Design the stiff backing for a rubber rail wiper, which will be moulded onto it. It lies flat on a plastic end cap, 26.6 mm wide, and is clamped by two M2 screws at about 150 N each.

Positions in mm, out from the rail's middle / down from the table face:

- screws ±7.3/2.8
- cap's pilots, 1 diameter and 0.35 high, ±8.8/4.9
- oil hole, 2 diameter, 0/2.5, to stay open
- cap pockets, free for rubber to lock behind the plate, ±3.6/2.35 and ±10.9/3.2

The rail is 12 wide with its top at 5; leave at least 0.5 of rubber all round it. The plate must also cover two wire ends that lie in the cap at ±10.2, from 5.7 to 7.5 down. Stay between 0.4 and 9.5 down. Oil and dust, indoors. 400,000 a year.

Flat, thin and wanted by the hundred thousand, this is a job for a progressive die. The strip is 0.4 mm stainless 304, which spreads the screws' clamp over the plastic and won't rust where it is left bare.

The plate is an arch 24.7 mm wide, from 0.5 to 8.8 down. Its opening is 14.2 wide and starts 4.3 down, which leaves 1.1 mm beside the rail and 0.7 above it for rubber. The two legs reach past the wire ends and cover them.

Holes of 1.1 fit the pilots, and 2.4 clears the screws, so the pilots do the centring. Four 1 mm holes over the cap's pockets let the rubber run through and form heads behind, so it doesn't depend on the bond alone.

The narrowest web, between a screw hole and the opening's rounded corner, is about 0.7 mm. That is wider than the strip is thick, so it pierces cleanly.

The part in OpenSCAD (millimetres):

```openscad
// Seal plate, drawn upside down: z runs down from the table face.

$fn = 96;

BODY_H = 10;
SCREW_Y = 7.3;
SCREW_Z = 2.8;
PILOT_Y = 8.8;
PILOT_Z = 4.9;
PILOT_HOLE = 1.1;
SCREW_HOLE = 2.4;
OIL_D = 2;  // oil hole
OIL_Z = 2.5;
CORES = [[3.6, 2.35, 3.2, 1.9], [10.9, 3.2, 2.6, 3]];  // y, z, width, height
SEAL_W = 26.3;
SEAL_Z = 0.5;
SEAL_END = 9.6;
SEAL_CORNER = 1.5;
SEAL_R = 0.7;
PLATE_T = 0.4;
PLATE_RIM = 0.8;
PLATE_GAP = 14.2;
PLATE_BRIDGE = 4.3;
PLATE_R = 1.3;
KEY_D = 1;
SIDES = [1, -1];
eps = 0.01;

// A place on each side of the rail.
module both(y, z) {
    for (side = SIDES)
        translate([side * y, z]) children();
}

// The seal's outside, drawn in by so much except along the edge towards the table face.
module seal_outline(inset) {
    half = SEAL_W / 2 - inset;
    hull() {
        polygon([
            [-half + SEAL_CORNER, SEAL_Z],
            [half - SEAL_CORNER, SEAL_Z],
            [half, SEAL_Z + SEAL_CORNER],
            [-half, SEAL_Z + SEAL_CORNER]
        ]);
        both(half - SEAL_R, SEAL_END - inset - SEAL_R) circle(r = SEAL_R);
    }
}

module plate_outline() {
    top = SEAL_END - PLATE_RIM;
    difference() {
        seal_outline(PLATE_RIM);

        // gap for the rail
        translate([-PLATE_GAP / 2, PLATE_BRIDGE])
            offset(r = PLATE_R) offset(delta = -PLATE_R)
                square([PLATE_GAP, BODY_H]);

        // rounded corners at the mouth of the gap
        for (side = [0, 1])
            mirror([side, 0])
                translate([PLATE_GAP / 2, top - SEAL_R])
                    difference() {
                        translate([-eps, 0]) square([SEAL_R + eps, SEAL_R + eps]);
                        translate([SEAL_R, 0]) circle(r = SEAL_R);
                    }
    }
}

module plate() {
    rotate([90, 0, 90])
        linear_extrude(height = PLATE_T)
            difference() {
                plate_outline();
                both(SCREW_Y, SCREW_Z) circle(d = SCREW_HOLE);
                translate([0, OIL_Z]) circle(d = OIL_D);
                both(PILOT_Y, PILOT_Z) circle(d = PILOT_HOLE);
                for (core = CORES)
                    both(core[0], core[1]) circle(d = KEY_D);
            }
}

plate();
```
